An endless steel-cord belt runs round two pulleys 780 mm apart on an aluminium profile. There is no other tensioner, so the fixed axle of one pulley must also adjust the belt, by about 1.5 mm each way.

- The axle stands on a face 40 mm wide. An M8 bolt goes through it into the profile, 18.5 mm from the face's nearer edge. The axle must not overhang that edge in any setting.
- Pulley: 32 mm wide, its middle 22 mm from the face, on two bearings of 17 mm bore. Their inner rings may be touched up to 21 mm diameter.
- A washer 21 mm across and 4 mm thick lies under the bolt's head.
- Belt load on the pulley: up to 1.5 kN.
- It must be possible to adjust the belt while the bolt is loose.

200 a year.

Boring the bolt's hole 1.5 mm off centre turns the axle into its own tensioner. Half a turn moves the pulley by 3 mm. A steel-cord belt stretches little, and 1.5 mm on 780 mm is already 0.19 %.

The pin is turned from C45. Its foot is 34 mm across and 5 mm thick; with the 1.5 mm throw it reaches exactly 18.5 mm, the edge of the face. A 21 mm collar holds the inner ring 6 mm up, and the 16.99 mm journal slides into the bearings. The pin leaves them 0.3 mm of float. The washer is centred on the bolt, so at 21 mm across it would reach 10.5 + 1.5 = 12 mm from the pin's axis, where only 10.5 mm may be touched, and would rub the outer ring as soon as the pulley had floated out against it. The washer's designer is therefore asked to turn this one down to 17 mm across, still 4 mm thick: it then reaches 8.5 + 1.5 = 10 mm, which leaves 0.5 mm for play in the holes, and still laps the inner ring by up to 1.5 mm on one side, which keeps the pulley on.

The belt's load tips the foot with 1,500 x 22/15.5 = 2.1 kN at the bolt, which an M8 preload easily exceeds. A 2.5 mm hole in the foot's rim takes a tommy bar.

The part in FreeCAD (millimetres):

```python
"""Eccentric pin."""

import FreeCAD as App
import Part
from FreeCAD import Vector

BACK = Vector(0, 1, 0)
DOWN = Vector(0, 0, -1)
LEAD_IN = 0.5
BELT_PLANE = 22
WHEEL_W = 32
BEARING_6903 = dict(bore=17)
WHEEL_Z = BELT_PLANE - WHEEL_W / 2
PIN_FLOAT = 0.3
IDLER_PIN = dict(foot=34, foot_t=5, collar=21, d=BEARING_6903["bore"] - 0.01, bore=8.3, length=WHEEL_Z + WHEEL_W + PIN_FLOAT)
ECCENTRIC, TOMMY_HOLE_D = 1.5, 2.5  # turning the pin about its bolt tensions the belt; its washer must be turned down to 17 across, to clear the outer ring


def holes(shape, points, way, d, depth):
    for point in points:
        shape = shape.cut(Part.makeCylinder(d / 2, depth, Vector(*point), -way))
    return shape


def turned(profile):
    """A profile of (diameter, z), revolved about z."""
    points = [Vector(d / 2, 0, z) for d, z in profile]
    face = Part.Face(Part.makePolygon(points + points[:1]))
    return face.revolve(Vector(0, 0, 0), Vector(0, 0, 1), 360)


def wheel_pin(throw):
    foot, foot_t, collar = IDLER_PIN["foot"], IDLER_PIN["foot_t"], IDLER_PIN["collar"]
    d, length = IDLER_PIN["d"], IDLER_PIN["length"]
    pin = turned([(0, 0), (foot, 0), (foot, foot_t), (collar, foot_t), (collar, WHEEL_Z), (d, WHEEL_Z),
                  (d, length - LEAD_IN), (d - 2 * LEAD_IN, length), (0, length)])
    return holes(pin, [(0, throw, 0)], DOWN, IDLER_PIN["bore"], length)


part = wheel_pin(ECCENTRIC)
part = holes(part, [(0, IDLER_PIN["foot"] / 2, IDLER_PIN["foot_t"] / 2)], BACK, TOMMY_HOLE_D, IDLER_PIN["foot"] / 2 - ECCENTRIC)

result = part
Part.show(result)
```
